A hydraulic oil tank on a forestry crawler is drained from below through the deck. Its 3 mm steel floor is too thin for a thread.

Datum: the underside of the tank's floor, measured down.

- The floor has a 20 mm drain hole.
- The deck lies from 10 to 20 mm below the datum, with a 50 mm hole on the same centre.
- The plug is M18 × 1.5 with 12 mm of thread. Its head is 23 mm across and 4 mm high.
- A bonded seal, 26 mm outside and 1.5 mm thick, lies under the head and needs a flat face.
- The plug must be reached from below and shouldn't hang more than 5 mm under the deck.
- Oil without pressure; it must stay tight for years of shaking. 20 pieces a year.

The tank needs a thick ring with a thread and a flat sealing face. I turn it from S235 bar, which welds well to the tank's mild steel, then drill and tap it right through.

It is 32 mm across. With 1 mm chamfers a flat face 30 mm wide remains, more than the seal's 26 mm. In the deck's 50 mm hole it has 9 mm of air all round.

The length is 15 mm. Behind the seal the plug reaches 10.5 mm into the boss, so its end stays inside the thread and never touches the tank's floor. The seam at the tank also keeps its distance from the sealing face.

Boss, seal and plug head add up to 20.5 mm. The head therefore ends 0.5 mm below the deck, where a key reaches it and a stump hardly does.

The part in CadQuery (millimetres):

```python
"""Drain boss. z runs up from the sealing face; the underside of the tank's floor is at z = 15."""

import cadquery as cq

DRAIN_D = 18
DRAIN_BOSS = (32, 15)

result = (
    cq.Workplane("XY")
    .circle(DRAIN_BOSS[0] / 2)
    .extrude(DRAIN_BOSS[1])
    .faces("<Z or >Z")
    .edges()
    .chamfer(1)
    .faces(">Z")
    .workplane()
    .hole(DRAIN_D)
)
```
